A robot backs onto its dock, and sprung pins press on two live strips on its rear panel. Please design the strip. It carries 5 A at 29.4 V for hours, every day, for years.

The robot may stop up to 25 mm to either side of the ideal spot and up to 4 mm high or low. The strips lie level, one above the other, 20 mm between centres, and must not come close enough for a pin to bridge them. The panel is plastic, 2.5 mm thick, with two 6.3 mm holes for each strip, 40 mm apart. Each hole holds a brass sleeve, 6 mm outside, 4.2 mm inside and 2.5 mm long, and an M4 × 8 button-head screw comes through it from behind. The cable is connected behind the panel. Indoor air, wiped with a damp cloth. Two per robot, 200 a year.

Current, docking error and wear settle this piece. I saw it from 12 × 6 mm flat brass bar. Brass conducts well and taps cleanly, and nickel plating keeps the face from tarnishing.

- Length is 60 mm, so a pin that arrives 25 mm off centre still lands 5 mm inside the end.
- Height is 12 mm, so 4 mm of error leaves 2 mm. The gap to the other strip is 20 − 12 = 8 mm.
- Thickness is 6 mm, which gives an M4 thread over eight turns.

The two M4 holes are 40 mm apart, to match the panel. They go right through, and the screws fill 8 − 2.5 = 5.5 mm of the 6, or about 4.7 mm where a 0.8 mm ring terminal lies under the head. So when the robot stops 20 mm off centre, a slim dock pin dips 1.3 mm at most and still rests on the screw's end. Screws from behind clamp the strip through the brass sleeves, metal on metal, so the joint stays tight even if the plastic creeps. They can hold a ring terminal, so the current needs no soldered joint. Heating in the strip is negligible: 40 mm of a 72 mm² section has about 0.04 milliohm.

The model, in CadQuery:

```python
"""Charging contact."""

import cadquery as cq

CONTACT_SIZE = (60, 12, 6)
CONTACT_PITCH = 40

contact = (
    cq.Workplane("XY")
    .box(*CONTACT_SIZE, centered=(True, True, False))
    .faces(">Z")
    .workplane(origin=(0, 0, CONTACT_SIZE[2]))
    .rarray(CONTACT_PITCH, 1, 2, 1)
    .hole(4)
)

result = contact
```
